- One-hand latch that pulls a lid onto its bucket. Datum: pivot axis, along y, z up; positions with the latch shut.
- Lid: walls at |x| = 68.5 and |y| = 43.5, flange top at z = −7.9. Pivot bosses 9.8 mm, out to |y| = 48. On top of each, from |y| = 46.5, a key 3 mm wide and 0.8 mm high. A ridge at x = 69.2, z = 1.2 gives a click; lugs stop the opening at 105°.
- Bucket: on each long side a ledge from |y| = 46.2 to 48.4, its underside an arc of 10 mm radius centred at z = −4.5. Free groove round it, 19 mm radius, out to |y| = 50.5. Crown at the end, top at z = −7.
- As the bucket swings, a beam passes close to the top of the pivots: stay within |y| = 47.5 at z = 7.4.
- Load: 10 to 43 N on each hook; 40 N at most by hand.
- Autoclaved at 121 °C, unlatched; 3,000 a year.

It must spring over the bosses and the ridge, yet hold the hooks stiffly. PP-GF30 does both and is moulded in one piece, red so that an open latch shows.

The frame is a U, 3.5 mm thick. Each arm ends in a 10 mm eye with a keyway that meets the boss's key at 70° open; at other angles the key runs in a cup and holds the eye on. The eye's outer face leans in to 47.2 mm at the top, to pass the beam.

Below each eye a finger, 6 mm wide at its tip, reaches 18 mm down. A throat cut into it leaves a hook whose face lies 14.5 mm from the pivot. Against the eccentric ledge it draws the lid down 0.8 mm over the last 32°, and at rest it stands at dead centre, so the pull cannot turn it open.

The tab tapers from 25 to 17 mm and rises toward its tip. That leaves about 7 mm above the crown, tight for a gloved finger.

CAD program (build123d, mm):

```python
"""Bail, shut. The pivot axis lies at x = 0, z = 20.5 (PIVOT_Z) here, so take 20.5 off each z to get the brief's."""

from math import cos, radians, sin, tan
from build123d import *

DECK_Z = 8.5
PIVOT_Z = 20.5
HOOK_R = 14.5
LID_Z = DECK_Z + 0.1
RIM_H = 4
LID_Y = 43.5
LID_T = 2.2
ROOF_Z = 31
BOSS_D = 9.8
KEY_W, KEY_H, KEY_Y, KEY_ANGLE = 3, 0.8, 46.5, 70  # a key on each boss lets the bail on and off at this one angle only
BAIL_X, BAIL_Y, BAIL_R, BAIL_T, DRAFT = 68.9, 43.65, 6.4, 3.5, 1
BAIL_Z = LID_Z + RIM_H
ARM_UP = 4.5
ARM_DOWN = 4.5
ARM_SLOPE = 5
EYE_D, EYE_R, EYE_TOP_Y, CUP_D, KEY_PLAY = BOSS_D + 0.2, 7.4, 47.2, 11.8, 0.15
HEEL_L, HEEL_H = 11.5, 0.8
HOOK_Y, FINGER_IN, FINGER_Y, FINGER_L, FINGER_W, THROAT_Z = 46.8, 48.8, 50.5, 18, 6, 10.5
SPUR_L, SPUR_W, THROAT_L, HOOK_DRAFT = 11.8, 5, 40, 0.15
TAB_X, TAB_Z, TAB_ROOT_Z, TAB_T, TAB_ROOT_W, TAB_TIP_W = 78, 23, 20.5, 2.2, 25, 17
TAB_PLAN = [(BAIL_X - 1, -TAB_ROOT_W / 2), (TAB_X, -TAB_TIP_W / 2), (TAB_X, TAB_TIP_W / 2), (BAIL_X - 1, TAB_ROOT_W / 2)]


def arm_top(along, above, turn=0):
    """(x, z) of a point along and above the top edge of the bail's arm, with the bail raised by turn."""
    a = radians(turn - ARM_SLOPE)
    return along * cos(a) - (ARM_UP + above) * sin(a), PIVOT_Z + along * sin(a) + (ARM_UP + above) * cos(a)


def bail_room(out):
    """The drafted room inside the bail, grown by out."""
    with BuildPart() as room:
        with BuildSketch(Plane.XY.offset(BAIL_Z)):
            RectangleRounded(2 * (BAIL_X + out), 2 * (BAIL_Y + out), BAIL_R + out)
        extrude(amount=ROOF_Z - BAIL_Z, taper=DRAFT)
    return room.part


def throat():
    """The drafted notch across the front finger that leaves the hook below it."""
    with BuildPart() as notch:
        with BuildSketch(Plane.YZ.offset(-THROAT_L)):
            with Locations((-FINGER_IN, PIVOT_Z - HOOK_R)):
                Rectangle(FINGER_IN - BAIL_Y, THROAT_Z - PIVOT_Z + HOOK_R, align=Align.MIN)
            offset(amount=THROAT_L * tan(radians(DRAFT / 2)), kind=Kind.INTERSECTION)
        extrude(amount=THROAT_L + EYE_R, taper=DRAFT / 2)
    return notch.part


def eye_bore():
    """The front eye's bore with its keyway, and the cup in which the boss's key runs."""
    with BuildPart() as bore:
        with BuildSketch(Plane.XZ.offset(BAIL_Y - 1)), Locations((0, PIVOT_Z)):
            Rectangle(KEY_W + 2 * KEY_PLAY, CUP_D, rotation=-KEY_ANGLE, align=(Align.CENTER, Align.MIN))
            Circle(EYE_D / 2 + KEY_H, mode=Mode.INTERSECT)
            Circle(EYE_D / 2)
        extrude(amount=2 * BAIL_T, taper=-DRAFT / 2)
        with BuildSketch(Plane.XZ.offset(KEY_Y - KEY_PLAY)), Locations((0, PIVOT_Z)):
            Circle(CUP_D / 2)
        extrude(amount=2 * BAIL_T, taper=-DRAFT / 2)
    return bore.part


with BuildPart() as bail:
    # U frame, with a heel on each arm that meets the lid's lug
    add(bail_room(BAIL_T))
    with BuildSketch(Plane.XZ):
        heel = [arm_top(HEEL_L + HEEL_H, 0), arm_top(HEEL_L, HEEL_H), arm_top(0, HEEL_H)]
        Polygon((0, PIVOT_Z - ARM_DOWN), (BAIL_X - BAIL_R, BAIL_Z), (TAB_X, BAIL_Z), arm_top(TAB_X, 0), *heel, align=None)
    extrude(amount=FINGER_Y, both=True, mode=Mode.INTERSECT)
    # eyes, each with a finger and a spur
    with BuildPart() as eye:
        with BuildSketch(Plane.XZ.offset(HOOK_Y)), Locations((0, PIVOT_Z)):
            Circle(EYE_R)
            Polygon((-FINGER_W / 2, -FINGER_L), (FINGER_W / 2, -FINGER_L), (EYE_R - 0.3, -2), (0.3 - EYE_R, -2), align=None)
            Polygon((1 - EYE_R, SPUR_W / 2), (-SPUR_L, 0.4), (-SPUR_L, -0.4), (1 - EYE_R, -SPUR_W / 2), align=None)
        extrude(amount=FINGER_Y - HOOK_Y, taper=DRAFT)
        with BuildSketch(Plane.YZ):
            # the face leans in to clear the beam as the bucket swings
            Polygon((-FINGER_Y, BAIL_Z), (-EYE_TOP_Y, PIVOT_Z + EYE_R), (-FINGER_Y, PIVOT_Z + EYE_R), align=None)
            tip = PIVOT_Z - FINGER_L
            Polygon((-HOOK_Y, PIVOT_Z - ARM_DOWN), (-HOOK_Y - HOOK_DRAFT, tip), (-HOOK_Y, tip), align=None)
        extrude(amount=SPUR_L, both=True, mode=Mode.SUBTRACT)
        with BuildSketch(Plane.XZ.offset(HOOK_Y + HOOK_DRAFT)), Locations((0, PIVOT_Z)):
            Circle(EYE_R - HOOK_DRAFT)
        extrude(amount=LID_Y - LID_T - HOOK_Y)
        add(throat(), mode=Mode.SUBTRACT)
    add(mirror(eye.part, Plane.XZ, mode=Mode.PRIVATE))
    add([eye_bore(), eye_bore().mirror(Plane.XZ)], mode=Mode.SUBTRACT)
    # thumb tab with grip ribs; it rises toward its tip, so that a fingertip finds its underside
    with BuildPart():
        with BuildSketch(Plane.XZ):
            root = BAIL_X + BAIL_T
            Polygon((BAIL_X - 1, BAIL_Z), (root + 0.1, BAIL_Z), (root + 0.5, TAB_ROOT_Z - TAB_T), (TAB_X, TAB_Z - TAB_T),
                    (TAB_X, TAB_Z), (BAIL_X, TAB_ROOT_Z), (BAIL_X - 1, TAB_ROOT_Z), align=None)
        extrude(amount=TAB_ROOT_W, both=True)
        with BuildSketch(Plane.XY.offset(BAIL_Z)):
            Polygon(*TAB_PLAN, align=None)
        extrude(amount=TAB_Z, mode=Mode.INTERSECT)
        face = Plane(((BAIL_X + TAB_X) / 2, 0, (TAB_ROOT_Z + TAB_Z) / 2), x_dir=(0, 1, 0), z_dir=(TAB_ROOT_Z - TAB_Z, 0, TAB_X - BAIL_X))
        with Locations(face), GridLocations(0, 2, 1, 3):
            Box(TAB_TIP_W - 3, 1, 0.6)
    add(bail_room(0), mode=Mode.SUBTRACT)

result = bail.part
```
